- Two of these, one above the other, let a mower's cutting unit float up and down while it stays level.
- Datum: middle of the fixed pin; x runs to the moving pin.
- Pins: 6 mm, at x = 0 and x = 75 mm, held at both ends in cheeks whose inner faces are 26.9 mm either side of the middle.
- A spring of 12 mm outside diameter hooks over the middle of one pin and leaves at 30 to 33° to the link. It may be at either end.
- The lower link comes to rest on a rubber buffer, 10 mm across, under x = 37.5 mm.
- Swing: 11.5°.
- Worst load, from hitting an obstacle: 240 N along the link, with 10 N m of yaw.
- Outdoors, wet grass, no lubrication.
- 20,000 a year.

The yaw sets the width. The four eyes stand as far out as the cheeks allow, their outer faces at 26.6 mm. With eye centres 42 mm apart, one side carries 240 / 2 + 10 / 0.042 = 360 N. On an eye 11 mm long and a 6 mm pin, that is 5.5 MPa.

Glass-filled nylon takes this and runs dry on a steel pin. Moulding gives all four eyes in one piece, with two side slides for the 6.2 mm bores.

In plan the link is an H. Its middle web, 21 mm long, meets the buffer. The openings at both ends leave 31 mm across for the spring, so one shape serves as upper and lower link. The plate is 3 mm thick; a rib 10 mm high along each side stiffens it against bending. The section is symmetrical about the parting plane, so either face can be up.

The model, in CadQuery:

```python
"""Link."""

import math
import cadquery as cq

LEAST_TAPER = 0.6
LEAST_DRAFT = math.tan(math.radians(LEAST_TAPER))
WALL = 3.0
LINK = 75
LINK_HALF = 26.6
LINK_PIN_D = 6
LINK_EYE = 11
EYE_HOLE = 6.2

eye, inner = LINK_PIN_D / 2 + 3, LINK_HALF - LINK_EYE

# room for the spring
room = (
    cq.Workplane("XY")
    .pushPoints([(0, 0), (LINK, 0)])
    .box(LINK - 21, 2 * inner + 1, 2 * WALL)
    .edges("|Z")
    .fillet(4)
)
ribs = (
    cq.Workplane("XY")
    .pushPoints([(LINK / 2, side * (LINK_HALF - 1.5)) for side in (-1, 1)])
    .rect(LINK, 2.2 + 2 * LEAST_DRAFT * 5)
    .extrude(5, taper=LEAST_TAPER)
)
link = (
    cq.Workplane("XY")
    .center(LINK / 2, 0)
    .box(LINK, 2 * LINK_HALF - 1, WALL)
    .cut(room)
    .union(ribs)
    .union(ribs.mirror("XY"))
)

for side in (-1, 1):
    end = cq.Plane(origin=(0, side * LINK_HALF, 0), xDir=(1, 0, 0), normal=(0, side, 0))
    link = (
        link.copyWorkplane(cq.Workplane(end))
        .pushPoints([(0, 0), (LINK, 0)])
        .circle(eye)
        .extrude(-LINK_EYE)
        .pushPoints([(0, 0), (LINK, 0)])
        .cskHole(EYE_HOLE, EYE_HOLE + 2 * 0.4, 90, depth=LINK_EYE)
    )

result = link
```
